Four rollers guide a thin stainless sealing strip through the carriage of a cleanroom slide. Two lift it and two lay it down.

- Strip: 0.15 thick, 70 wide, moving past at up to 500 mm/s and pressing with about 5 N. It must not be scored, and the rollers must not shed metal.
- Each roller turns in a pocket 12 wide and 47 long. Its axis is fixed 5.5 above the top of the lying strip, which a hold-down roller must not pinch.
- Bearings: two of 3 x 7 x 3, held by their outer rings; their inner faces are 38 apart.
- The standing axle between them is 4 in diameter.
- Quantity: 1,200 a year.

With the axis 5.5 mm above the strip, a 10 mm roller leaves 0.5 mm of air over the lying band and 1 mm to each wall of the pocket. At 500 mm/s it turns at 500/(π x 10) = 15.9 turns a second, or 955 rpm.

Acetal is soft against the steel strip, and 5 N hardly loads it. The roller is a length of ground rod, so the running surface needs no cutting; only the ends are faced and bored.

Each end has a seat 6.94 mm wide and 3 mm deep. The 0.06 mm of press holds the outer ring in the plastic, with 1.5 mm of wall around it. The 44 mm length puts the two bearings flush with the ends and their inner faces 38 mm apart. Between the seats a 5 mm bore clears the axle by 0.5 mm all round and leaves a step for each bearing to stop on.

The part in build123d (millimetres):

```python
"""Strip roller."""

from build123d import *

ROLLER_BEARING = (3, 7, 3)
ROLLER_D, ROLLER_L, ROLLER_BORE = 10, 44, 5
ROLLER_GRIP = 0.06  # press of a bearing in the acetal
UP = (0, 0, 1)
DOWN = (0, 0, -1)
AHEAD = (1, 0, 0)
LEFT = (0, 1, 0)


def facing(way, point):
    """A place whose z points that way: out of the face that a hole or screw goes into."""
    return Location(Plane(origin=point, x_dir=LEFT if way[0] else AHEAD, z_dir=way))


def turned(profile):
    """A solid of revolution about z through (diameter, z)."""
    with BuildPart() as solid:
        with BuildSketch(Plane.XZ):
            Polygon(*[(d / 2, z) for d, z in profile], align=None)
        revolve(axis=Axis.Z)
    return solid.part


def bored(d, depth, lead=0):
    """A plain hole, with a lead-in at its mouth."""
    mouth = [(d + 2 * lead, 0), (d, -lead)] if lead else [(d, 0)]
    return turned([(0, 0), *mouth, (d, -depth), (0, -depth)])


def cut(tool, places):
    with Locations(*places):
        add(tool, mode=Mode.SUBTRACT)


_, seat, width = ROLLER_BEARING
with BuildPart() as roller:
    Cylinder(ROLLER_D / 2, ROLLER_L)
    chamfer(roller.edges().filter_by(GeomType.CIRCLE), 0.3)
    Hole(ROLLER_BORE / 2)
    cut(bored(seat - ROLLER_GRIP, width, 0.3), [facing(UP, (0, 0, ROLLER_L / 2)), facing(DOWN, (0, 0, -ROLLER_L / 2))])

result = roller.part
```
